In a vertical drive, two rollers lead the belt round its pulley by bending it backward. Design the roller body.
- The smooth back of a 25 mm wide belt runs on it, 12 mm from the axis, with about 84° of wrap.
- Belt speed is 1.1 m/s and the tension up to 450 N, which puts about 600 N on the roller.
- It turns on two 688 bearings (8 x 16 x 5 mm) on a fixed 8 mm pin. Their inner rings are kept 8.25 mm apart by a spacer 10.5 mm across; like spacers stand outside them.
- The walls on either side are 35 mm apart.
- The belt is not guided sideways here.
- 400 a year, indoors, with some dust.

The pin stands still and the body turns, so the load travels round the bearings' outer rings and would make a loose ring creep. The seats are therefore bored to 15.985 mm and the 16 mm rings are pressed in.

Between the seats a shoulder of 14 mm bore is left, 8.25 mm long like the spacer between the inner rings, so both rings of each bearing sit in line. The 10.5 mm spacer passes through with room to spare. Each seat is 9.4 mm deep, and the bearing lies 4.4 mm inside the end, where the outer spacer reaches in to it.

Outside, the body is a plain cylinder, 24 mm across and 27 mm wide: 1 mm beyond the belt on each side and 4 mm clear of each wall. The ends have 0.5 mm chamfers. 4 mm of wall over the bearings is ample for 300 N each, so 6061 will do. It is turned and anodised.

CAD program (FreeCAD, mm):

```python
"""Idler."""

import FreeCAD as App
import Part
from FreeCAD import Vector

LEAD_IN = 0.5
PRESS = 0.015  # off the seat of a ring that turns under its load (N7)
Z_BELT_WIDTH = 25
IDLER_D = 24
IDLER_SPACER = 8.25
IDLER_BEARING_D = 16
IDLER_SHOULDER = 14
IDLER_SEAT, IDLER_W = IDLER_BEARING_D - PRESS, Z_BELT_WIDTH + 2
IDLER_SEAT_W = (IDLER_W - IDLER_SPACER) / 2


def bore(shape, mouth, out, d, depth):
    inward = out * -1
    shape = shape.cut(Part.makeCylinder(d / 2, depth, mouth, inward))
    return shape.cut(Part.makeCone(d / 2 + LEAD_IN, d / 2, LEAD_IN, mouth, inward))


bottom = Vector(0, 0, -IDLER_W / 2)
top = Vector(0, 0, IDLER_W / 2)

idler = Part.makeCylinder(IDLER_D / 2, IDLER_W, bottom)
rims = [e for e in idler.Edges if isinstance(e.Curve, Part.Circle)]
idler = idler.makeChamfer(LEAD_IN, rims)
idler = idler.cut(Part.makeCylinder(IDLER_SHOULDER / 2, IDLER_W + 2, bottom - Vector(0, 0, 1)))
idler = bore(idler, top, Vector(0, 0, 1), IDLER_SEAT, IDLER_SEAT_W)
idler = bore(idler, bottom, Vector(0, 0, -1), IDLER_SEAT, IDLER_SEAT_W)

result = idler
Part.show(result)
```
